A tray carries goods through a round vacuum lock, and can be drawn out 267 mm at either end. It runs on a pair of these, one at each side; 600 a year.

Datum is the lock's axis. The bore is 390 mm and 621 mm long between the doors. The tray is 575 mm long and 290 wide, with side walls 18 high. Its underside runs 127.6 mm below the axis, on a slide tape 0.5 mm thick and 8 wide, which is stuck to your part.

The load is 10 kg and may stand on the outer half of the tray, which must not tip when it is drawn out. The rails stay in the bore for good. They are under vacuum daily, so they may not trap gas or shed paint.

Something must carry the tray from below and also hold its inner end down when the outer end is loaded. A channel lying on its side does both. The lower leg takes the tape and the tray; the upper leg passes 1.5 mm over the tray's wall and catches it when it tips. The web guides it sideways with 0.8 mm of play.

That gives a section 23 mm high with legs 14 mm deep, enough for the 8 mm tape. It is as long as the tray, 575 mm, and stays clear of both doors.

I fold it from 1.5 mm sheet of 304, left bare. The outer radius of the lower bend, 3 mm, just touches the 390 mm bore, so the rail rests on the tube along its whole length and is welded there. The open shape traps no gas. The legs are deep for so narrow a web, so the second fold needs a gooseneck punch.

CAD program (FreeCAD, mm):

```python
"""Tray rail, along z, with the outer face of its web on y = 0.

In the lock x stands upright and +y looks toward the tray. The origin, at the
middle of the web, lies 147.3 beside the lock's axis and 118.1 below it.
"""

import FreeCAD as App
import Part
from FreeCAD import Vector

TRAY_L = 575
TRAY_T = 1.5
TRAY_RAIL_H = 23


def rounded_bar(w, y0, y1, r):
    """A bar along the rail from y0 to y1, its two long edges at y0 rounded."""
    bar = Part.makeBox(w, y1 - y0, TRAY_L, Vector(-w / 2, y0, -TRAY_L / 2))
    edges = [e for e in bar.Edges
             if abs(e.Length - TRAY_L) < 1e-6 and abs(e.CenterOfMass.y - y0) < 1e-6]
    return bar.makeFillet(r, edges)


def channel(w, h, t, r=None):
    """A folded channel, open towards +y; r is the inside radius."""
    r = r or t
    return rounded_bar(w, 0, h, r + t).cut(rounded_bar(w - 2 * t, t, h, r))


result = channel(TRAY_RAIL_H, 14, TRAY_T)
Part.show(result)
```
